- Job: the outer link of a small robot arm, joining an elbow to the drive that turns the tool. Wires pass through it.
- Datum: the elbow's pitch axis, z = 0.
- Elbow: end face at z = 61, with a 96 mm bore 6 mm deep. Eight M4 screws come from inside the elbow on an 85 mm circle, first at 22.5°. A radial slot at 0° takes a 3 mm dowel.
- Drive: a 95.92 mm flange seats at z = 131.5. Its 76 mm barrel hangs toward the elbow. Eight M4 screws on an 85 mm circle, first at 10°, reach 6.2 mm below the seat; a 3 mm dowel stands at 0°.
- Tool end: a rubber lip turns against a flat rim at z = 183, up to 102 mm diameter.
- Load: 250 N sideways at z = 229; 50 N m of twist.
- Visible, indoors, wiped damp. Keep within the elbow's 108 mm diameter.
- 300 a year.

Everything here is round and on one axis, so I turn the tube from 6061-T6, drill both ends and anodise it.

The drive's flange needs a 96 mm bore, and 3 mm of wall round that gives 102 mm outside. At the elbow end 250 N makes about 40 N m; over 22,400 mm³ that is 1.8 MPa, so strength does not set the wall.

Screws need more depth than the wall offers. Two inner ledges, each 13 mm thick with a 77 mm bore, take threads 8 mm deep and let the 76 mm barrel through. Between them the bore opens to 96 mm to save weight. The drive's wires pass the ledges' inner edges at z = 68 and z = 118.5 as it goes in or out, and sharp edges could nick their insulation. Both are therefore broken by 0.3 mm.

The foot is a 95.92 mm spigot that bears on its end, under the screws. Its shoulder stands 0.2 mm off the elbow's rim, so the two faces cannot fight. A 106 mm collar there tapers to the tube and softens the step from the wider elbow.

The part in build123d (millimetres):

```python
"""Forearm tube."""

import math
from collections import namedtuple
from types import SimpleNamespace
from build123d import *

Ring = namedtuple("Ring", "circle count start")  # a bolt circle: diameter, holes, angle of the first
FOREARM = 185  # elbow's pitch axis to the middle of the tool ring, whose rubber lip meets the tube
TOOL_D = 102  # short tube and tool end
RING_W = 4  # joint rings
SPIGOT_FIT = 0.08
LEAD = 0.5  # lead-in chamfer
BREAK = 0.3  # broken edge
PITCH = {2.5: 0.45, 3: 0.5, 4: 0.7, 5: 0.8, 6: 1, 10: 0.75, 20: 1.5}
RUN_OUT = 2  # a blind hole is drilled so much deeper than it is tapped
DOWEL_D = 3
DOWEL_DEPTH = 6
RECESS = 6  # depth of a spigot's seat
RIM_GAP = 0.2  # a spigot bears on its end, under the screws; its shoulder stands so far off the rim
FACE_M, FACE_TAP = 4, 8  # its screws, and the depth of their blind threads
TUBE_LEDGE = 13  # thick end of a tube
LEDGE_CORNER = 2  # where it meets the wall
TUBE_WALL = 3
PILOT_H, PILOT_SEAT = 1.5, 2
GEAR_PILOT, COLLAR_WALL = 4, 1.5  # length of the collar and the two spigots that centre the gear; wall of the collar
CORD_W = 1.5
BOSS_SEAT = 2
CROWN_T = 4.5
SEAL_W = 4
SEAL_WEB = 1
BEARING_W = 7
TUBE_BEARING_W = 4
SPRING_H = 1.5
SPRING_LIP = 1
WAVE_M = 2.5
WAVE_SEAT = 2.5
WAVE_WEB = 3
HOLDER_FLOOR = 3
ROTOR_OVER = 2
SHOULDER_W = 1
PLATE_T = 6
LEVER_W = 4
DOG_L = 2.5
TAIL_L = 9
TRACK_T = 1.5
HUB_GAP = 0.5
HUB_T = 4.5
READ_HEAD, READ_GAP = (4, 9, 3), 0.5  # size, air gap
WINDOW_W = 12
BOARD_T = 1.6
CLIP_REACH = 10


def cartridge_sizes(**given):
    """Adds the heights of a cartridge to its sizes: z = 0 is the seat of its flange, and the output looks up."""
    s = SimpleNamespace(**given)
    s.face_bolts, s.tube_bolts, s.face_pin = Ring(s.circle, 8, 22.5), Ring(s.circle, 8, 10), Ring(s.circle, 1, 0)
    s.output_pin = Ring(s.output_bolts.circle, 1, 90)
    s.leg = s.bend - RING_W / 2
    s.spline_top = s.deck + s.spline_w
    s.cup_top = s.deck + s.cup_l
    s.race_z = s.cup_top - BOSS_SEAT
    s.race_top = s.race_z + s.race_w
    s.output = s.race_top + s.rise
    s.crown = s.output + CROWN_T
    s.collar, s.collar_top, s.rebate = s.spline_d + 2 * COLLAR_WALL, s.deck + GEAR_PILOT, s.pilot + 2 * CORD_W
    s.holder_z = s.deck + WAVE_SEAT + WAVE_WEB
    s.tube_seal_z = s.holder_z + HOLDER_FLOOR + WAVE_M + LEAD
    s.tube_sleeve_z = s.tube_seal_z + LEAD
    s.seal_top = s.deck - PILOT_SEAT
    s.front_top = s.seal_top - SEAL_W - SEAL_WEB
    s.wall_z = s.front_top - BEARING_W + 1
    s.stack_top = s.wall_z - 1 - s.winding
    s.stack_z = s.stack_top - s.stack
    s.rear_top = s.stack_z - ROTOR_OVER - SHOULDER_W
    s.plate_z = s.rear_top - BEARING_W - SPRING_H - SPRING_LIP
    s.plate_top = s.plate_z + PLATE_T
    s.neck_end = s.rear_top - BEARING_W - LEAD - DOG_L
    s.tail_end = s.neck_end - TAIL_L
    s.tube_bearing_z = s.tail_end - LEAD - TUBE_BEARING_W
    s.brake_z = s.plate_z - s.brake_l
    s.track_top = s.brake_z - HUB_GAP - HUB_T
    s.track_z = s.track_top - TRACK_T
    s.board_z = s.track_z - READ_GAP - READ_HEAD[2]
    s.tube_end = s.board_z - 2 * BOARD_T
    s.plate_d = s.brake_d + 16
    s.barrel, s.jacket = s.plate_d + 2 * TUBE_WALL, s.stator + 7
    s.brake_bolts, s.carrier_bolts = Ring(s.brake_d - 5, 3, 0), Ring(s.plate_d - 5.5, 3, 0)
    s.neck, s.flats, s.tail = s.shaft - 1, s.shaft - 4, s.shaft - 5
    s.hub, s.hub_seat, s.hexagon, s.corners = s.tube_bearing + 4, s.tube_bearing + 3, s.tube_bearing + 4.5, s.brake_bore - 1
    s.lever_swing = round(math.degrees(math.asin(WINDOW_W / s.plate_d) - math.asin(LEVER_W / s.plate_d)), 2)
    s.lead_r = (s.stator / 2 - s.stator_rim + s.stator_bore / 2 + 1.3) / 2
    s.clip_holes = [(way * s.clip_r, way * CLIP_REACH) for way in (1, -1)]
    return s


LARGE = cartridge_sizes(
    name="Large", d=120, bend=70, scoop=114, waist=72,  # tube, bend radius; the cap's edge: its radius, and its lowest point from the bend's centre
    spigot=112, circle=101, throat=93, deck=8,
    gear=25, teeth_d=63.5, spline_d=85, spline_w=10, pilot=66, cup_l=32, boss=40, boss_t=5,
    gear_bolts=Ring(75, 12, 0), gear_m=4, gear_sink=5, cup_bolts=Ring(31, 8, 0), cup_m=5, cup_pins=Ring(31, 4, 22.5), cup_pin=(4, 10), wave_bolts=Ring(25.5, 4, 45),
    race_d=85, race_inner=62, race_w=13, rise=2, output_bolts=Ring(48, 12, 15), bell=87, clip_r=35,
    stator=85, stator_bore=63, stator_rim=2.2, stack=13, winding=5.5, rotor_bore=51, torque=1.4, amps=9.2, peak_torque=3.9, lead_awg=16,
    shaft=30, bearing=42, sleeve=35, seal=42, spring_bore=35, spring_t=0.5, tube=20, bore=17, tube_bearing=27,
    dish=35, tube_sleeve=22, tube_seal=32,
    brake_d=70, brake_l=14, brake_bore=35)
SMALL = cartridge_sizes(
    name="Small", d=108, bend=63, scoop=103, waist=68,
    spigot=96, circle=85, throat=77, deck=14,
    gear=17, teeth_d=43.2, spline_d=60, spline_w=6.5, pilot=46, cup_l=27, boss=28, boss_t=3.5,
    gear_bolts=Ring(54, 8, 0), gear_m=3, gear_sink=3.2, cup_bolts=Ring(23, 8, 0), cup_m=3, cup_pins=Ring(21.5, 4, 22.5), cup_pin=(3, 8), wave_bolts=Ring(20.5, 4, 45),
    race_d=62, race_inner=42.5, race_w=11, rise=3.5, output_bolts=Ring(30, 8, 22.5), bell=65, clip_r=26,
    stator=60, stator_bore=43, stator_rim=1.8, stack=10, winding=4.5, rotor_bore=33, torque=0.5, amps=5.5, peak_torque=1.4, lead_awg=20,
    shaft=25, bearing=37, sleeve=28, seal=35, spring_bore=31, spring_t=0.4, tube=15, bore=12, tube_bearing=21,
    dish=28, tube_sleeve=17, tube_seal=28,
    brake_d=54, brake_l=13, brake_bore=29)
HUB_SPIGOT = RING_W - LEAD  # the tool ring sits on it
J5_SEAT = FOREARM + RING_W / 2 - HUB_SPIGOT + PILOT_H - SMALL.output  # the drive's seat, from the elbow's pitch axis
UP = (Align.CENTER, Align.CENTER, Align.MIN)


def half_section(*corners):
    """The sketch of a turned piece: corners as (diameter, z) or (diameter, z, chamfer); a negative chamfer is a radius."""
    with BuildSketch(Plane.XZ, mode=Mode.PRIVATE) as section:
        with BuildLine():
            Polyline(*[(c[0] / 2, c[1]) for c in corners], close=True)
        make_face()
        for d, z, size in (c for c in corners if len(c) == 3):
            corner = section.vertices().sort_by_distance((d / 2, z, 0))[0]
            chamfer(corner, size) if size > 0 else fillet(corner, -size)
    return section.sketch


def polar(radius, angle):
    return radius * math.cos(math.radians(angle)), radius * math.sin(math.radians(angle))


def spots(ring):
    return [polar(ring.circle / 2, ring.start + k * 360 / ring.count) for k in range(ring.count)]


def holes(ring, d, z0, z1):
    """Holes on a bolt circle, or at given places, between two heights."""
    with Locations(*[(x, y, min(z0, z1)) for x, y in (spots(ring) if isinstance(ring, Ring) else ring)]):
        Cylinder(d / 2, abs(z1 - z0), align=UP, mode=Mode.SUBTRACT)


def blind_threads(ring, m, face, depth):
    """Tapped holes from a face; a negative depth goes down."""
    holes(ring, m, face, face + depth)
    holes(ring, m - PITCH[m], face, face + depth + math.copysign(RUN_OUT, depth))


def tube_head(outer, wall, seat, top):
    """Corners of a tube's upper end, from the outside over the cartridge's seat down to the wall."""
    s, bore = LARGE if outer == LARGE.d else SMALL, outer - 2 * wall
    return [(outer, top, BREAK), (s.spigot, top, LEAD), (s.spigot, seat), (s.throat, seat, LEAD), (s.throat, seat - TUBE_LEDGE, BREAK), (bore, seat - TUBE_LEDGE, LEDGE_CORNER)]


def tube_foot(s, outer):
    """Corners of a tube's lower end, from the wall over the spigot to the collar that meets the elbow."""
    end, bore, collar = s.leg - RECESS, outer - 2 * TUBE_WALL, s.d - 2
    return [(bore, end + TUBE_LEDGE, LEDGE_CORNER), (s.throat, end + TUBE_LEDGE, BREAK), (s.throat, end, LEAD), (s.spigot - SPIGOT_FIT, end, LEAD),
            (s.spigot - SPIGOT_FIT, s.leg + RIM_GAP), (collar, s.leg + RIM_GAP), (collar, s.leg + 1), (outer, s.leg + 3)]


foot = SMALL
outer = TOOL_D
seat = J5_SEAT
top = FOREARM - RING_W / 2

end = foot.leg - RECESS
with BuildPart() as tube:
    revolve(half_section(*tube_foot(foot, outer), *tube_head(outer, TUBE_WALL, seat, top)), Axis.Z)
    blind_threads(foot.face_bolts, FACE_M, end, FACE_TAP)
    blind_threads(SMALL.tube_bolts, FACE_M, seat, -FACE_TAP)
    holes(foot.face_pin, DOWEL_D, end, end + DOWEL_DEPTH)
    holes(SMALL.face_pin, DOWEL_D, seat, seat - DOWEL_DEPTH)

result = tube.part
```
